Each landing leg of a 23 kg drone needs a socket between two flat plates that stand 38 mm apart. The lower plate is slotted to let the leg through. Take as datum the point where the leg's axis crosses mid-height, with x outward.

The leg is an 18 mm tube that leans outward by 18.7° as it goes down. Its top end lies 10 mm above the datum, measured along the leg. A 3.1 mm hole crosses the tube 4 mm above the datum, in the plane of the lean. Two M4 frame bolts run upright through both plates at x = −19, y = ±6.

In a hard landing the foot is pushed up with 224 N, 133 mm outward of the datum. Legs are fitted after the plates are bolted up, when only the outer side can be reached. The hull leaves 20 mm outward of the datum; its upper half, which starts at mid-height, goes on after the legs. We build 200 a year.

The socket is a solid block of 6061-T6, 38 mm tall so that the plates clamp it top and bottom, and 23 mm wide. The landing load brings 224 N × 0.133 m = 30 N m, which goes into both plates as a couple.

A blind bore of 18.1 mm follows the lean and ends 10 mm above the datum, so the leg's end bears on metal and the cross bolt only retains it. About 30 mm of tube sits inside.

Nobody can hold a nut behind the block, so the M3 cross bolt enters from outside and is tapped into the back, with about 11 mm of thread. The outer face is milled flat and parallel to the leg, which gives the bolt's head a square seat and leaves 2.4 mm of wall. In the lowest 2 mm the round nose lies inside the flat, and the wall thins to 1.8 mm at the bore's mouth.

The outline is milled upright. Bore, flat and cross hole follow on an angle plate at 18.7°.

The model, in build123d:

```python
"""Leg socket. x points outward, under the leg's lean."""

import math
from build123d import *

PLATE_Z = 19
LEG_D = 18
LEG_TILT = 18.7
LEG_TOP = 10
LEG_BOLT = 4
SOCKET_W, SOCKET_BORE, SOCKET_BACK, SOCKET_BOLT = 23, LEG_D + 0.1, -24, (-19, 6)
SOCKET_THREAD = (20, 21.5)  # the leg's bolt goes in from outside and is tapped into the socket's back: thread and drill, from the leg's axis
CLEAR = {3: 3.4, 4: 4.5}
TAP_DRILL = {3: 2.5, 4: 3.3}
SIDES = (1, -1)
LEG_RUN = math.tan(math.radians(LEG_TILT))  # outward for each mm down


def rod(d, a, b):
    a, b = Vector(a), Vector(b)
    return Solid.make_cylinder(d / 2, (b - a).length, Plane(a, z_dir=b - a))


def leg_socket_plan():
    nose = LEG_RUN * PLATE_Z
    with BuildSketch() as plan:
        with Locations((SOCKET_BACK, 0)):
            Rectangle(nose - SOCKET_BACK, SOCKET_W, align=(Align.MIN, Align.CENTER))
        fillet(plan.vertices().group_by(Axis.X)[0], 4)
        with Locations((nose, 0)):
            Circle(SOCKET_W / 2)
    return plan.sketch


lean, cross = Rot(0, -LEG_TILT, 0), ((CLEAR[3], SOCKET_W), (3, -SOCKET_THREAD[0]), (TAP_DRILL[3], -SOCKET_THREAD[1]))
with BuildPart() as socket:
    extrude(leg_socket_plan(), amount=PLATE_Z, both=True)
    with Locations(lean * Pos(SOCKET_W / 2 + 10, 0, 0)):
        Box(20, 40, 80, mode=Mode.SUBTRACT)
    add([lean * rod(SOCKET_BORE, (0, 0, -40), (0, 0, LEG_TOP)), *[lean * rod(d, (0, 0, LEG_BOLT), (x, 0, LEG_BOLT)) for d, x in cross]], mode=Mode.SUBTRACT)
    with Locations(*[(SOCKET_BOLT[0], s * SOCKET_BOLT[1], PLATE_Z) for s in SIDES]):
        Hole(CLEAR[4] / 2)

result = socket.part
```
